Please design the stiffener that runs fore and aft under our robot's deck. The deck is a flat aluminium plate, 500 mm wide and 10 mm thick, and a tall column on it bends it whenever someone pulls at the shoulders. Two stiffeners share 128 N m, so allow 64 N m each.

Take the deck's underside as z = 0, its middle as y = 0 and your screw line as x = 0. The deck has M6 threads on that line at y = −250, −85, 135 and 250.

Gearboxes 52 mm in diameter cross below at y = ±215, their tops at z = −23. Sideways, neighbours stand at x = −27 and x = +28, and the deck ends at y = ±283. It works indoors, about 10 cm above the floor. We need two a year.

Only 23 mm of height is free above the gearboxes, so stiffness has to come from the material. Steel is three times as stiff as aluminium in the same section, and mild steel flat bar needs only sawing, drilling and paint.

I take 40 x 20 mm bar, 530 mm long. It clears the gearboxes by 3 mm and leaves 7 and 8 mm at its sides. Two of them have 2 × 26,667 mm⁴ × 210 GPa, nearly four times the bending stiffness of the deck.

At a screw hole 33.4 mm of width remains, so the section modulus is 33.4 × 20² / 6 = 2,227 mm³. If one bar took its whole 64 N m there, the stress would be 29 MPa, far below the steel's 225 MPa yield at this thickness.

Four plain 6.6 mm holes match the deck's threads. The screw heads hang below the bar, but the end ones sit at y = ±250, beyond the gearboxes, which end at ±241.

The model, in build123d:

```python
"""Chassis rail."""

from functools import cache
from build123d import *

CLEAR = {2.5: 2.9, 3: 3.4, 4: 4.5, 5: 5.5, 6: 6.6}
UP = Rot(180, 0, 0)
HANGING = (Align.CENTER, Align.CENTER, Align.MAX)
AXES = {"x": (1, 0, 0), "y": (0, 1, 0), "z": (0, 0, 1)}
CUT = Mode.SUBTRACT


def seats(way, *points):
    """Screw seats at these points, all pointing one way."""
    return [Pos(*p) * way for p in points]


def past(pattern, distance):
    """A pattern moved on along its shanks."""
    return [p * Pos(0, 0, -distance) for p in pattern]


CHASSIS_RAIL = (40, 20, 530)  # steel, to stiffen the deck under the column in the 23 mm left above the motors
chassis_screws = seats(UP, *[(0, y, -CHASSIS_RAIL[1]) for y in (-250, -85, 135, 250)])


def outline(corners):
    """A closed sketch through corners (u, v), or (u, v, radius) where they are rounded."""
    with BuildSketch() as sketch:
        Polygon(*[c[:2] for c in corners], align=None)
        for u, v, radius in (c for c in corners if len(c) == 3):
            fillet(sketch.vertices().sort_by_distance((u, v, 0))[0], radius)
    return sketch.sketch


def panel(u0, u1, v0, v1, radius=0):
    """A rectangular sketch."""
    return outline([(u, v, radius) if radius else (u, v) for u, v in ((u0, v0), (u1, v0), (u1, v1), (u0, v1))])


def plane(axis, at):
    """The sketch plane across an axis: (y, z) across x, (x, z) across y, (x, y) across z."""
    return {"x": Plane.YZ.offset(at), "y": Plane.XZ.offset(-at), "z": Plane.XY.offset(at)}[axis]


def prism(axis, start, end, sketch, mode=Mode.ADD):
    extrude(plane(axis, start) * sketch, amount=end - start, dir=AXES[axis], mode=mode)


def drill(pattern, d, depth, start=0, mode=CUT):
    """A round hole along each shank of a pattern; with Mode.ADD, a boss."""
    with Locations(*past(pattern, start)):
        Cylinder(d / 2, depth, align=HANGING, mode=mode)


@cache
def make_chassis_rail():
    width, height, length = CHASSIS_RAIL
    with BuildPart() as p:
        prism("y", -length / 2, length / 2, panel(-width / 2, width / 2, -height, 0))
        drill(chassis_screws, CLEAR[6], height)
    return p.part


result = make_chassis_rail()
```
